A plate heat exchanger, 24 kg dry and up to 32 kg full, hangs between two supports in a rack unit. Design the front one; it takes half the weight, about 160 N. We need 2,000 a year.

Datum: unit's centreline, exchanger's front face, top of the floor. Two M6 studs stand 13 mm out of the face at x −137.6 and 42.4, z 68.5. The floor is 1.5 mm sheet, held up by the rack only beyond x ±185. It has M5 studs, 13.5 mm high, at x ±60, 18 mm ahead of the face. Before tightening, the exchanger must shift 2 mm fore and aft to close a pipe joint.

Keep clear of a pipe clamp at x −185 that reaches down to z 39, a pipe at x 185 that reaches down to z 38, and 12 mm hoses on the floor centred at x −213 and 209. Leaked coolant may wet the part.

A thin floor should not carry 160 N in mid-span, so the support doubles as a beam that runs out over the rack's ledges. It is one angle of 3 mm galvanised sheet, laser cut and bent once, with a 28 mm foot.

The beam runs from x −205 to 193, which reaches both ledges and stops short of the hoses. It is 30 mm high at its ends, to pass under the clamp and the pipe. Over the 210 mm centred on the exchanger's studs the upright rises to 85 mm to take them, with 16.5 mm from hole centre to top edge.

The worst section is on the right, just past the step in the upright, where a floor slot cuts the foot. With the beam carried at its ends, the moment there is 63 N x 133 mm = 8,400 N·mm, and the slotted 30 x 28 angle's modulus is about 630 mm³: 13 MPa, which leaves ample room for transport shocks.

The floor holes are slots, 10 x 6.6 mm along the unit. On M5 studs they give 2.5 mm of shift either way.

CAD program (CadQuery, mm):

```python
"""Front cradle."""

import cadquery as cq

W = 445
T = 1.5                                    # the floor's sheet; CRADLE_BOLT_Z counts from its underside
INSIDE = W / 2 - T
CLEAR = {3: 3.4, 4: 4.5, 5: 5.5, 6: 6.6}
POST = (24, 195, 4)
BIG = 63.5
PLATE = 3
HEADER_X = INSIDE - POST[2] - BIG / 2
RIGHT_X = 90
PACK_X = (RIGHT_X - HEADER_X) / 2
PACK_STUDS, CRADLE_STUDS, CRADLE, CRADLE_STUD_Y, CRADLE_SLOT = 180, 120, (210, 28, 85), 18, 10
CRADLE_BOLT_Z, BEAM_XS, BEAM_H = 70, (-205, 193), 30      # each cradle runs out as a beam to the rack's rails


def strip(x, run, foot, top, t=T):
    """Length of bent sheet, with its foot forward and its back on y = 0."""
    return (
        cq.Workplane("YZ", origin=(x, 0, 0))
        .moveTo(-foot, 0)
        .lineTo(-2 * t, 0)
        .tangentArcPoint((0, 2 * t), relative=False)
        .lineTo(0, top)
        .lineTo(-t, top)
        .lineTo(-t, 2 * t)
        .tangentArcPoint((-2 * t, t), relative=False)
        .lineTo(-foot, t)
        .close()
        .extrude(run)
    )


def make_cradle():
    length, foot, height = CRADLE
    beam = strip(BEAM_XS[0], BEAM_XS[1] - BEAM_XS[0], foot, BEAM_H, PLATE)
    cradle = beam.union(strip(PACK_X - length / 2, length, foot, height, PLATE))
    slots = (
        cq.Workplane("XY")
        .pushPoints([(s * CRADLE_STUDS / 2, -CRADLE_STUD_Y) for s in (-1, 1)])
        .slot2D(CRADLE_SLOT, CLEAR[6], 90)
        .extrude(PLATE)
    )
    bolts = (
        cq.Workplane("XZ")
        .pushPoints([(PACK_X + s * PACK_STUDS / 2, CRADLE_BOLT_Z - T) for s in (-1, 1)])
        .circle(CLEAR[6] / 2)
        .extrude(PLATE, both=True)
    )
    return cradle.cut(slots).cut(bolts)


result = make_cradle()
```
